- Rear half of the housing of a drone's tilting camera.
- Datum: tilt axis, which lies in the seam between the halves; x along the axis, z rearward, y downward when the camera is level; mm.
- Front half: 19 x 13 at the seam, corners of radius 2, with half-barrels 8 across out to x ±12.2. It has holes 1.16 across at (7.3, −4.2) and (−7.3, 4.2) for location. A notch for the lead, 2.4 wide, runs 2.8 forward from the seam in its lower wall. The seam is glued.
- Bracket pins: 3 across, entering from both ends; each carries a 3 x 1 O-ring at the barrel's outer end, to be squeezed 0.18.
- Bracket plate: flat, 6.55 behind the axis, with a notch for the lead about 2.5 wide, from 0.8 below the axis to the plate's lower edge. The housing turns 90° past it, from level to lens down.
- The camera module ends 3.5 ahead of the seam; its 1 mm lead leaves rearward and must stay free at every tilt.
- Finger load 10 N.
- 200,000 pieces a year.

A square back would strike the plate as the camera turns. This one is part of a cylinder about the tilt axis, radius 6.45 mm, so it keeps 0.1 mm of clearance at every angle.

It is an injection-moulded ABS shell with 1 mm walls, parted at the seam. Half-barrels at both ends complete the pivots: 3.2 mm bores run on the pins, and wider seats, 4.64 mm across, squeeze the O-rings. All these half-round seats open at the seam, so the core forms them without slides.

Two 1.1 mm pegs stand 1.6 mm out of the seam and line up the halves while the glue sets. They sit in opposite corners, clear of the pivots.

A slot 2.4 mm wide runs from the middle to the lower edge. The lead can move along it as the housing turns, and passes on into the front half's notch before the lens looks straight down. There that notch and the plate's overlap by 2 mm, which leaves the 1 mm lead free. The slot's edges lean 3.5°, because the mould shuts on itself there.

The model, in CadQuery:

```python
"""Camera back. Round, so that it clears the bracket at every tilt."""

import math
import cadquery as cq

WALL = 1.0
DRAFT = 0.7
PLAY = 0.2
SHUT_OFF = 3.5
SHUT_SLOPE = math.tan(math.radians(SHUT_OFF))
CAMERA_W = 19
CAMERA_H = 13
CAMERA_R = 2
BARREL_D = 8
BARREL_X = 12.2
PIVOT_D = 3
RING_CORD = 1
RING_SQUEEZE = 0.18
LEAD_SLOT = 2.4


def camera_form(depth, inset=0):
    """From the seam at z = 0 up to depth."""
    plan = (
        cq.Sketch()
        .rect(CAMERA_W - 2 * inset, CAMERA_H - 2 * inset)
        .vertices()
        .fillet(CAMERA_R - inset)
    )
    return cq.Workplane("XY", origin=(0, 0, -inset)).placeSketch(plan).extrude(depth, taper=DRAFT)


def barrels():
    x = CAMERA_W / 2 - WALL / 2
    profile = [(x, 0), (BARREL_X, 0), (BARREL_X - 0.1, BARREL_D / 2), (x, BARREL_D / 2)]
    barrel = cq.Workplane("XY").polyline(profile).close().revolve(180, (0, 0, 0), (1, 0, 0))
    return barrel.mirror("YZ", union=True)


def pivot_bore():
    """Runs on the bracket's pins, and squeezes an O-ring at each end."""
    r, seat, x = (PIVOT_D + PLAY) / 2, PIVOT_D / 2 + RING_CORD - RING_SQUEEZE, BARREL_X - 1.25 * RING_CORD
    profile = [(-20, 0), (20, 0), (20, -seat), (x, -seat), (x, -r), (-x, -r), (-x, -seat), (-20, -seat)]
    return cq.Workplane("XZ").polyline(profile).close().revolve(360, (0, 0, 0), (1, 0, 0))


CAMERA_PEGS, CAMERA_PEG_D = [(7.3, 4.2), (-7.3, -4.2)], 1.1


def camera_back_form(inset=0):
    drum = cq.Workplane("YZ").circle(CAMERA_H / 2 - 0.05 - inset).extrude(20, both=True)
    return camera_form(CAMERA_H, inset).intersect(drum)


def lead_slot():
    """Its edges lean out, so that the mould's halves shut on each other without galling."""
    lean = 8 * SHUT_SLOPE
    return (
        cq.Workplane("XY", origin=(0, 3.5, 0))
        .rect(LEAD_SLOT, 9)
        .workplane(offset=8)
        .rect(LEAD_SLOT + 2 * lean, 9 + 2 * lean)
        .loft(ruled=True)
    )


peg_points = [(x, -y) for x, y in CAMERA_PEGS]
posts = (
    cq.Workplane("XY")
    .pushPoints(peg_points)
    .circle(3 / 2)
    .extrude(CAMERA_H / 2, taper=-DRAFT)
    .intersect(camera_back_form(WALL / 2))
)
pegs = cq.Workplane("XY").pushPoints(peg_points).circle(CAMERA_PEG_D / 2).extrude(-1.6)

result = (
    camera_back_form()
    .cut(camera_back_form(WALL))
    .union(barrels())
    .cut(pivot_bore())
    .cut(lead_slot())
    .union(posts)
    .union(pegs)
)
```
